Two bundles of loose, greased wires pass through a notch in a 9 mm aluminium ledge inside a robot's elbow. On one side they roll round the joint all day, and the notch must not chafe them.

From the joint's axis, the notch reaches out to 53.75. It is 21 wide with 5.5 mm corners at its outer end, and it is open toward the motor, whose plugs end at 39. On the rolling side, the drive's round adapter lies on the ledge and covers the notch out to 46.5. The bundles lie 49.7 out and 4.5 to each side of the notch's middle; one measures 5.8 across and the other 5.5. Their plugs are already on and far larger than the bundles. A cable tie on each bundle bears on this piece when the loop pulls. It must come out again by hand for service. One per robot, 100 robots a year.

Since the plugs are already fitted, the piece can't be threaded on. Each hole therefore has a 0.6 mm slit to the inner edge, and the bundle is pressed in sideways. The slits face the motor, where the notch is open.

The holes are 5.5 and 5.2 mm, 0.3 less than their bundles, so the wires are held and don't saw. Between the holes 3.6 mm of rubber remains.

The outline follows the notch but is 0.3 larger all round. It grips only the two sides, and lightly: the slits can close by 1.2 mm in all, more than the 0.6 mm of squeeze. Nothing presses it against the outer end, as the notch is open opposite, so it may sit 0.3 mm nearer to the motor; its inner edge still stays 1.4 mm from the plugs. At 6 mm thick it sits within the 9 mm ledge, flush with the side of the ties, and is stiff enough for them to bear on. Their pull is only partly backed: after 3 mm at most the piece meets the drive's adapter, which overlaps its inner edge by about 6 mm, and it is then still inside the ledge. But the ties push 49.7 out, 3.2 mm beyond the adapter's rim, so the outer end can tip toward the rolling side, and there little more than the light squeeze holds it. This is a weak spot, still to be tried on the first elbow: with the drive in and before the upper arm closes that side, pull each bundle toward its loop with 20 N. If the outer end tips out, the piece needs a second layer of the same rubber, 2 mm thick, glued on the side of the ties, with the same holes and slits and an ear to each side that lies 2 mm over the ledge, out to 50 from the axis. With the drive out, it pulls out again without tools.

NBR stands the grease. It is laser-cut from sheet, since all its features run straight through and 100 a year don't justify a mould.

The part in FreeCAD (millimetres):

```python
"""Elbow grommet. The origin lies midway between the two bundles, 49.7 from the joint's axis; +y points away from that axis, and the ties bear on the face at z = 6."""

import FreeCAD as App
import Part
from FreeCAD import Vector

FRAME_60_WIDTH = 60  # a servo motor's flange size
FRAME_60_PLUG_H = 9
LOOM_D = {"base": (6.3, 5.5), "arm": (5.8, 5.5), "forearm": (4.4, 3.9)}  # over the strands: power, signal
GROMMET_T = 6
GROMMET_GRIP = 0.3
GROMMET_SLIT = 0.6
LOOM_SQUEEZE = 0.3
LOOM_APART = {"base": 5, "arm": 4.5, "forearm": 4}
ELBOW_R = 58
ELBOW_WALL = 4
J3_LOOM_R, LEDGE_NOTCH = 49.7, (ELBOW_R - ELBOW_WALL - 0.25, 21, 5.5)  # the notch's reach, width and corners


def block(xs, ys, zs):
    """A block between these limits."""
    return Part.makeBox(xs[1] - xs[0], ys[1] - ys[0], zs[1] - zs[0], Vector(xs[0], ys[0], zs[0]))


def about(width, middle=0):
    return middle - width / 2, middle + width / 2


def round_upright(shape, y, radius):
    """Rounds the upright edges that stand at this y."""
    edges = [e for e in shape.Edges
             if e.BoundBox.ZLength > GROMMET_T / 2 and abs(e.CenterOfMass.y - y) < 1e-4]
    return shape.makeFillet(radius, edges)


def make_grommet(width, inner, outer, corners, stretch, y=0):
    """It is pressed into a way once the plugs have passed, and pulls out again; the looms go in through its slits. The power loom lies toward +x."""
    low, high = inner - GROMMET_GRIP, outer + GROMMET_GRIP
    grommet = block(about(width + 2 * GROMMET_GRIP), (low, high), (0, GROMMET_T))
    grommet = round_upright(grommet, low, corners[0] + GROMMET_GRIP)
    grommet = round_upright(grommet, high, corners[1] + GROMMET_GRIP)
    for d, side in zip(LOOM_D[stretch], (1, -1)):
        x = side * LOOM_APART[stretch]
        grommet = grommet.cut(Part.makeCylinder((d - LOOM_SQUEEZE) / 2, GROMMET_T, Vector(x, y, 0)))
        grommet = grommet.cut(block(about(GROMMET_SLIT, x), (y - 10, y), (0, GROMMET_T)))
    return grommet.removeSplitter()


reach, width, corner = LEDGE_NOTCH
inner, outer = FRAME_60_WIDTH / 2 + FRAME_60_PLUG_H + 2 - J3_LOOM_R, reach - J3_LOOM_R

result = make_grommet(width, inner, outer, (1, corner), "arm")
Part.show(result)
```
